A small servo's electronics bay is closed from below by this cover, which also takes the heads of the four screws that clamp the case. Measured down from the seam with the 20 x 40.5 mm body above, and with x and y from its middle, it meets a lip 0.6 deep and 0.6 inside the outline, a 17 x 36 mm circuit board, notched to a radius of 3.1 round the screws, whose underside lies at 2.8, solder tips down to 3.4 (at x ±6 on y -10.2, and at x 0 and ±2.54 on y 3.9 and 14.8), a 16 mm motor end cap at y -10.2 reaching 2.0, whose 5 mm boss comes through the board to 3.0, and half of a 5.6 x 3.5 lead grommet centred on the seam at the +y end. The screws are 2 x 28 mm on 15.2 x 35.6, with heads 3.8 across and 1.7 high, and their holes end 26.3 above the seam; there is 8 mm of room below it, the motor may shift if the servo is dropped and must be caught, and 200,000 covers are needed a year in dusty surroundings.

The screws fix the depth. Their heads bear 2.5 mm below the seam, so the tips reach 25.5 above it and stay 0.8 short of the holes' ends. With the heads sunk in open notches at the corners, the cover needs only 5 mm of height.

It is moulded in PBT-GF30, in a two-plate mould that parts at the rim. The floor is 1 mm thick and leaves 0.6 under the solder tips. A rebate takes the body's lip, and the overlap slows dust.

Four ribs end 0.2 mm below the board. Two pads under the motor do the same: they catch it after a knock but don't clamp it, so height errors of motor, board and case can't strain the solder. The two screw posts beside the motor are cut back to clear its end cap by 0.25 mm. The grommet's half notch is 1.5 deep, so the rubber is squeezed as the cover closes.

The part in CadQuery (millimetres):

```python
"""Bottom cover. Heights count up from its underside at z = 0; the seam lies at z = 5."""

import math
import cadquery as cq

WIDTH = 20
LENGTH = 40.5
CORNER = 1
DRAFT = 0.5
LOW_SEAM = 5
FOOT_BEVEL = (1.6, 2.2)  # in, up
WALL, FLOOR, INSIDE_R = 1.2, 1, 0.4
LOW_SKIRT = 0.55
LOW_LAP = 0.6
SCREW_PITCH, COLUMN_R = (15.2, 35.6), 1.9
SCREW_SEAT, RECESS_WALL = 2.5, 0.8  # the screws' heads lie in notches at the corners
SCREW_CLEAR = 2.2
STAGE_1 = (0.3, 9, 51, 0.4, 20, 0.2)
STAGE_4 = (0.4, 16, 41, 0.2, 25, 0.07)
OUTPUT_Y = 10.2
MIDDLE_Y = OUTPUT_Y - STAGE_4[0] * (STAGE_4[1] + STAGE_4[2]) / 2
MOTOR_Y = MIDDLE_Y - STAGE_1[0] * (STAGE_1[1] + STAGE_1[2]) / 2
MOTOR_L = 18
MOTOR_Z = 21
MOTOR_CAP_D, MOTOR_CAP_ROOM = 16, 0.25  # the end cap, and the room that the bottom cover leaves round and under it
MOTOR_PAD_W, MOTOR_PAD_PITCH = 6, 11  # on the bottom cover
BOARD_T = 0.8
BOARD_Z = MOTOR_Z - MOTOR_L - BOARD_T
BOARD_RIB_Y = 13
BOARD_RIB_X = 7.6
BOARD_PLAY = 0.2
GROMMET_NOTCH = (6, 3)  # squeezes the neck's walls by 22%, so that they grip the lead
ON_FOOT = (True, True, False)
LEAN = math.tan(math.radians(DRAFT))
CORNERS = [(i * SCREW_PITCH[0] / 2, j * SCREW_PITCH[1] / 2) for i in (-1, 1) for j in (-1, 1)]
REACH = 4  # of the corner blocks, out past the case's corners


def outline(z, inset=0):
    """The case's plan at height z, set in from its outside."""
    return (
        cq.Sketch()
        .rect(WIDTH - 2 * inset, LENGTH - 2 * inset)
        .vertices()
        .fillet(max(CORNER - inset, 0.4))
        .moved(cq.Location((0, 0, z)))
    )


def corner_blocks(height, radius):
    """Four blocks that stand this radius inside the screws and run out past the case's corners."""
    return (
        cq.Workplane("XY")
        .rarray(SCREW_PITCH[0] + REACH, SCREW_PITCH[1] + REACH, 2, 2)
        .rect(REACH + 2 * radius, REACH + 2 * radius)
        .extrude(height)
        .edges("|Z")
        .fillet(radius)
    )


def room(z, inset=0, column=COLUMN_R):
    """The plan inside the walls, between the screw columns."""
    radius = column + inset
    return (
        cq.Sketch()
        .rect(WIDTH - 2 * (WALL + inset), LENGTH - 2 * (WALL + inset))
        .rarray(SCREW_PITCH[0] + REACH, SCREW_PITCH[1] + REACH, 2, 2)
        .rect(REACH + 2 * radius, REACH + 2 * radius, mode="s")
        .reset()
        .vertices("not (>X or <X or >Y or <Y)")
        .fillet(radius)
        .reset()
        .vertices(">X or <X or >Y or <Y")
        .fillet(INSIDE_R)
        .moved(cq.Location((0, 0, z)))
    )


bevel_in, bevel_up = FOOT_BEVEL
over_heads, recess = SCREW_SEAT + RECESS_WALL, COLUMN_R + 0.1

cover = (
    cq.Workplane("XY")
    .placeSketch(outline(0, bevel_in), outline(bevel_up, LEAN * (LOW_SEAM - bevel_up)), outline(LOW_SEAM))
    .loft(ruled=True)
)
cover = cover.cut(corner_blocks(SCREW_SEAT, recess))

# Rebate, screw posts and four ribs that back the board
cover = cover.cut(cq.Workplane("XY").placeSketch(outline(LOW_SEAM - LOW_LAP, LOW_SKIRT)).extrude(LOW_LAP))
cover = cover.cut(cq.Workplane("XY").placeSketch(room(over_heads)).extrude(LOW_SEAM - over_heads))
cover = cover.cut(
    cq.Workplane("XY")
    .placeSketch(
        room(over_heads, 0, recess + RECESS_WALL),
        room(bevel_up, 0.05, recess + RECESS_WALL),
        room(FLOOR, 0.7, recess + 0.3),
    )
    .loft(ruled=True)
)
# The two screw posts beside the motor are cut back for its end cap
cover = cover.cut(
    cq.Workplane("XY", origin=(0, MOTOR_Y, MOTOR_Z - MOTOR_L - MOTOR_CAP_ROOM))
    .circle(MOTOR_CAP_D / 2 + MOTOR_CAP_ROOM)
    .extrude(LOW_SEAM)
)
cover = cover.union(
    cq.Workplane("XY", origin=(0, 0, FLOOR))
    .rarray(2 * BOARD_RIB_X + 1.4, 2 * BOARD_RIB_Y, 2, 2)
    .box(1.4, 0.8, BOARD_Z - BOARD_PLAY - FLOOR, centered=ON_FOOT)
)
# Two pads stand just clear of the board under the motor, and catch that if a knock shifts it
cover = cover.union(
    cq.Workplane("XY", origin=(0, MOTOR_Y, FLOOR))
    .rarray(1, MOTOR_PAD_PITCH, 1, 2)
    .box(MOTOR_PAD_W, 0.8, BOARD_Z - BOARD_PLAY - FLOOR, centered=ON_FOOT)
)
cover = cover.cut(cq.Workplane("XY").pushPoints(CORNERS).circle(SCREW_CLEAR / 2).extrude(LOW_SEAM))
cover = cover.cut(
    cq.Workplane("XY", origin=(0, LENGTH / 2 - 2 * WALL, LOW_SEAM))
    .box(GROMMET_NOTCH[0], 3 * WALL, GROMMET_NOTCH[1], centered=(True, False, True))
    .edges("|Y")
    .fillet(0.6)
)

result = cover
```
